- Side member of a drone's camera gimbal. It reaches forward from a cross bar and carries the tilt motor.
- Datum: the tilt axis.
- Motor: 68 across, bolted flat to the rail's inner face by four M3 on a 40 circle; its hollow shaft wants a 16 opening.
- Cross bar: 8 thick and 42 high, its middle 105 aft of the axis. The rail lies against its end face, which has two M3 threads 15 above and below the axis.
- The motor must come out in the same place each time, without dowels.
- Landing: 46 N across the rail's length at the tilt axis, in its plane.
- Every gram has to be balanced and stabilised.
- 60 a year, outdoors.

Both neighbours offer flat faces in one plane, so the rail is a flat plate, laser-cut from 6061 and 4 thick, with its screw holes made in a jig.

It is 42 high, like the cross bar, and has a 52 eye round the tilt axis, which leaves 4 of metal outside the motor's screw holes. Two windows of 29 x 24 take out about 15 g. At the window nearer the bar the landing load still gives only about 11 MPa, counting the bending of each 9 mm strip. On the bar's screws, 30 apart, it comes to about 160 N.

Those two screws are countersunk. Their cones centre the rail, so the motor, left bolted to it, returns to its place without dowels. The heads go 1.7 deep, and 4 mm of plate leaves 2.3 under them. The rail runs 3 past the bar, which keeps metal behind the screws.

The model, in build123d:

```python
"""Motor rail."""

import math
from build123d import *

M3_CLEAR = 3.4
M3_SINK = 6.72


def way(angle, rise=0):
    a, b = math.radians(angle), math.radians(rise)
    return Vector(math.cos(a) * math.cos(b), math.sin(a) * math.cos(b), math.sin(b))


def ring(radius, count, first=0):
    return [tuple(way(first + 360 * k / count) * radius)[:2] for k in range(count)]


TILT_X = -36
DRIVE_H = 25
DRIVE_PORT = 16
DRIVE_HOLES = ring(20, 4, 45)
PAN_DEEP = 15
PAN_X = 113
YOKE_X = PAN_X - PAN_DEEP - DRIVE_H
YOKE_T = 8
YOKE_W = 42
RAIL_T = 4
RAIL_WINDOW = (29, 24)
RAIL_L = YOKE_X - TILT_X + 3
RAIL_HOLES = [(YOKE_X - YOKE_T / 2 - TILT_X, y) for y in (-15, 15)]


def rail_outline(eye, bore):
    """From the tilt axis aft to the cross bar."""
    with BuildSketch() as rail:
        Rectangle(RAIL_L, YOKE_W, align=(Align.MIN, Align.CENTER))
        fillet(rail.vertices().group_by(Axis.X)[-1], 3)
        Circle(eye / 2)
        Circle(bore / 2, mode=Mode.SUBTRACT)
        with Locations((50, 0), (85, 0)):
            RectangleRounded(*RAIL_WINDOW, 4, mode=Mode.SUBTRACT)
    return rail.sketch


def motor_rail_outline():
    return rail_outline(52, DRIVE_PORT)


with BuildPart() as rail:
    extrude(motor_rail_outline(), amount=RAIL_T)
    with Locations(*DRIVE_HOLES):
        Hole(M3_CLEAR / 2)
    with Locations(*[Pos(x, y, 0) * Rot(180, 0, 0) for x, y in RAIL_HOLES]):
        CounterSinkHole(M3_CLEAR / 2, M3_SINK / 2, counter_sink_angle=90)

result = rail.part
```
